This plate closes the top of a robot's floor pedestal and carries the robot. Angles and radii are from its centre.

- Below it lies a welded steel ring, 620 mm inside and 784 outside, with six M12 threads at radius 348, at 66, 104, 186, 224, 306 and 344°.
- On it stand three feet at 0, 120 and 240°. Each is held by two M16 screws, at radii 254 and 296, that come from above and reach 19 mm below the plate's top face.
- Two 16 mm guide pins, at radius 277 and at 127 and 247°, locate the robot and stay in the plate.

The robot weighs about 435 kg and can tip with 8 kNm. Brass dust is brushed off the top, so nothing should stand up beside the feet. We need 1,500 a year.

The tipping moment decides the threads. One foot pulls with 2 × 8,000 / (3 × 0.275) = 19.4 kN, or 9.7 kN per screw. A plate of 19.05 mm S235 gives an M16 more than one diameter of thread, so no nuts are needed inside the closed pedestal.

The disc is 766 mm across. It covers the ring's six threads with 35 mm from hole centre to edge, and leaves a 9 mm ledge of ring all round.

The outline is laser cut. The holes are then drilled in a jig, because threads and pin holes must agree with the robot's feet. The six 13.5 mm holes over the ring are countersunk, so the M12 heads lie flush and dust brushes off. The guide pin holes are reamed to 16 mm to hold the pins tight.

The model, in build123d:

```python
"""Top plate."""

import math
from collections import namedtuple
from build123d import *

X, Y, Z = Vector(1, 0, 0), Vector(0, 1, 0), Vector(0, 0, 1)
Side = namedtuple("Side", "way u v n")
UP = Side(Z, X, Y, Z)
CENTRE = [(0, 0)]
Cut = namedtuple("Cut", "name kind side start end d at core pitch", defaults=(CENTRE, 0, 0))
COARSE = {3: 0.5, 4: 0.7, 5: 0.8, 6: 1, 8: 1.25, 10: 1.5, 12: 1.75, 16: 2, 20: 2.5}
DRILL_POINT = 0.3
TAP_RUN_OUT = 3  # pitches
LEAD_IN = 0.5


def polar(radius, angle, about=(0, 0)):
    return about[0] + radius * math.cos(math.radians(angle)), about[1] + radius * math.sin(math.radians(angle))


def oblong(u0, u1, v0, v1, radius=0):
    return [(u0, v0, radius), (u1, v0, radius), (u1, v1, radius), (u0, v1, radius)]


def seat(side, level, at=(0, 0)):
    """The place on a side, with z pointing out of it."""
    return Location(Plane(side.u * at[0] + side.v * at[1] + side.n * level, side.u, side.way))


GAUGE_HOLE = (5, 6)  # diameter, depth
PLATE = 19.05
TOP_PLATE_D = 766
FEET = (0, 120, 240)
FOOT_BOLT_RADII = (254, 296)
FOOT_BOLTS = [polar(r, a) for a in FEET for r in FOOT_BOLT_RADII]
GUIDE_PIN = (16, 40)
GUIDE_AT = (277, 7)
GUIDES = [polar(GUIDE_AT[0], a + GUIDE_AT[1]) for a in FEET[1:]]
PLATE_BOLTS = [polar(348, a + b) for a in FEET for b in (66, 104)]
TOP_PLATE_CUTS = [Cut("foot threads", "tap", UP, PLATE, -4, 16, FOOT_BOLTS), Cut("screw holes", "drill", UP, PLATE, -1, 13.5, PLATE_BOLTS), Cut("countersinks", "sink", UP, PLATE, 0, 26.9, PLATE_BOLTS),
                  Cut("guide pin holes", "ream", UP, PLATE, -1, GUIDE_PIN[0], GUIDES)]


def path(outline):
    """An outline's corners worked out: (start, middle or None, end) each. A third value rounds a corner, a negative one chamfers it."""
    out = []
    for a, b, c in zip([outline[-1], *outline], outline, [*outline[1:], outline[0]]):
        corner, size = Vector(*b[:2]), b[2] if b[2:] else 0
        back, on = (Vector(*a[:2]) - corner).normalized(), (Vector(*c[:2]) - corner).normalized()
        half = math.acos(max(-1, min(1, back.dot(on)))) / 2
        leg = size / math.tan(half) if size > 0 else -size
        middle = corner + (back + on).normalized() * (size / math.sin(half) - size) if size > 0 else None
        out.append((corner + back * leg, middle, corner + on * leg))
    return out


def drawn(outline, origin, u, v):
    place, turns, edges = lambda p: origin + u * p.X + v * p.Y, path(outline), []
    for (start, middle, end), (following, _, _) in zip(turns, [*turns[1:], turns[0]]):
        if middle is not None:
            edges.append(Edge.make_three_point_arc(place(start), place(middle), place(end)))
        elif (end - start).length > 1e-6:
            edges.append(Edge.make_line(place(start), place(end)))
        if (following - end).length > 1e-6:
            edges.append(Edge.make_line(place(end), place(following)))
    return Face(Wire(edges))


def sketch(side, level, outline):
    return drawn(outline, side.n * level, side.u, side.v)


def prism(side, start, end, outline, mode=Mode.ADD):
    extrude(sketch(side, start, outline), end - start, dir=side.n, mode=mode)


def rounds(side, start, end, d, places=CENTRE, draft=0, mode=Mode.ADD):
    """Round bosses, or plain holes, from one level to another; with draft they narrow toward the end."""
    length, way = abs(end - start), side.n * math.copysign(1, end - start)
    with Locations(*[seat(side._replace(way=way), start, at) for at in places]):
        if draft:
            Cone(d / 2, d / 2 - length * math.tan(math.radians(draft)), length, align=(Align.CENTER, Align.CENTER, Align.MIN), mode=mode)
        else:
            Cylinder(d / 2, length, align=(Align.CENTER, Align.CENTER, Align.MIN), mode=mode)


def pilot_hole(cut):
    """Diameter and depth of the drilled hole that a cut starts from."""
    depth, pitch = abs(cut.end - cut.start), cut.pitch or COARSE.get(cut.d)
    if cut.kind == "tap":
        return round(cut.d - pitch + 0.01, 1), depth + TAP_RUN_OUT * pitch
    if cut.kind == "ream":
        return cut.d - (0.2 if cut.d <= 13 else 0.5), depth + (1 if cut.d > GAUGE_HOLE[0] else 0)
    return cut.d, depth


def machined(cuts):
    for cut in cuts:
        r, depth = cut.d / 2, abs(cut.end - cut.start)
        if cut.kind in ("flat", "pocket", "slot"):
            (u0, v0), (u1, v1) = cut.at
            grow = r * (cut.kind == "slot")
            prism(cut.side, cut.start, cut.end, oblong(u0 - grow, u1 + grow, v0 - grow, v1 + grow, r), Mode.SUBTRACT)
            continue
        if cut.kind == "fitted slot":
            first, second = (seat(cut.side, cut.start, at).position for at in cut.at)
            with BuildSketch(Plane((first + second) / 2, second - first, cut.side.way), mode=Mode.PRIVATE) as slot:
                SlotCenterToCenter(math.dist(*cut.at), cut.d)
            extrude(slot.sketch, depth, dir=-cut.side.way, mode=Mode.SUBTRACT)
            continue
        if cut.kind == "slit":
            prism(cut.side, cut.start, cut.end, oblong(-r, r, *sorted(v for _, v in cut.at)), Mode.SUBTRACT)
            continue
        if cut.kind in ("sink", "centre"):
            profile = [(r, 0), (0, -r if cut.kind == "sink" else -depth)]
        elif cut.kind == "face":
            profile = [(r, 0), (r, -depth), (0, -depth)]
        elif cut.kind in ("seat", "bore", "pilot"):
            profile = [(r + LEAD_IN, 0), (r, -LEAD_IN), (r, -depth), (0, -depth)]
        else:
            d, deep = pilot_hole(cut)
            profile = dict.fromkeys([(r, 0), (r, -depth), (d / 2, -depth), (d / 2, -deep), (0, -deep - DRILL_POINT * d)])
        tool = revolve(drawn([(0, 0), *profile], Vector(), X, Z), Axis.Z, mode=Mode.PRIVATE)
        with Locations(*[seat(cut.side, cut.start, at) for at in cut.at]):
            add(tool, mode=Mode.SUBTRACT)


with BuildPart() as piece:
    rounds(UP, 0, PLATE, TOP_PLATE_D)
    machined(TOP_PLATE_CUTS)

result = piece.part
```
